The measuring chip of a height gauge sits on a circuit board inside a plastic housing. Oil mist and dust can enter the housing, so the chip's own room needs a seal between board and housing.

Take the middle of that room, on the board's surface, as datum. The housing has a closed rectangular rib there, 22 × 29.5 mm outside and 19.8 × 27.3 mm inside, with outer corners of 3 mm radius. It ends 1.35 mm above the board.

Other parts leave free board for 13 mm to each side of the datum and 16.2 mm above and below it. The chip and its small parts need 17 × 24 mm clear inside.

The board is held by only a few small screws, and its back faces a sensor gap of 0.2 mm, so the seal must press softly. It is fitted once and stays compressed for years. Quantity: 4,000 a year.

The seal must press softly, so it is closed-cell foam, which keeps oil out and yields under little force. Self-adhesive sheet, cut on a steel-rule die, sticks to the board and stays in place while the housing is closed.

The foam is 2 mm thick. The rib ends 1.35 mm above the board and sinks in by 0.65 mm, about a third of the thickness. That allows for some bow in the board and some loss of spring over the years.

The frame is 24 × 31.5 mm outside, within the free board, and its band is 3.2 mm wide. The 1.1 mm rib then has about 1 mm of foam on each side, so a gasket stuck on slightly out of place still seals. The opening is 17.6 × 25.1 mm, enough for the chip and its parts.

The outer corners have a 4 mm radius, concentric with the rib's, so the margin stays the same round the corners.

CAD program (build123d, mm):

```python
"""Gasket, uncompressed, with its underside on the board at Z 0. The datum, the middle of the chip's room, lies at X -10.5, Y 53.25."""

from build123d import *

GASKET_X = (-22.5, 1.5)
GASKET_Y = (37.5, 69)
GASKET_W = 3.2
GASKET_T = 2
GASKET_R = 4
CUT = Mode.SUBTRACT


def mid(span):
    return sum(span) / 2


def size(span):
    return span[1] - span[0]


def grown(span, by):
    return span[0] - by, span[1] + by


def patch(x, y, z, r=0):
    with BuildSketch(Plane.XY.offset(z)) as sketch:
        with Locations((mid(x), mid(y))):
            RectangleRounded(size(x), size(y), r) if r else Rectangle(size(x), size(y))
    return sketch.sketch


def block(x, y, z, r=0, taper=0, mode=Mode.ADD):
    """Feature: a rectangle over the spans x and y, extruded from z[0] to z[1]."""
    extrude(patch(x, y, z[0], r), amount=size(z), taper=taper, mode=mode)


with BuildPart() as gasket:
    block(GASKET_X, GASKET_Y, (0, GASKET_T), GASKET_R)
    block(grown(GASKET_X, -GASKET_W), grown(GASKET_Y, -GASKET_W), (0, GASKET_T), GASKET_R - GASKET_W, mode=CUT)

result = gasket.part
```
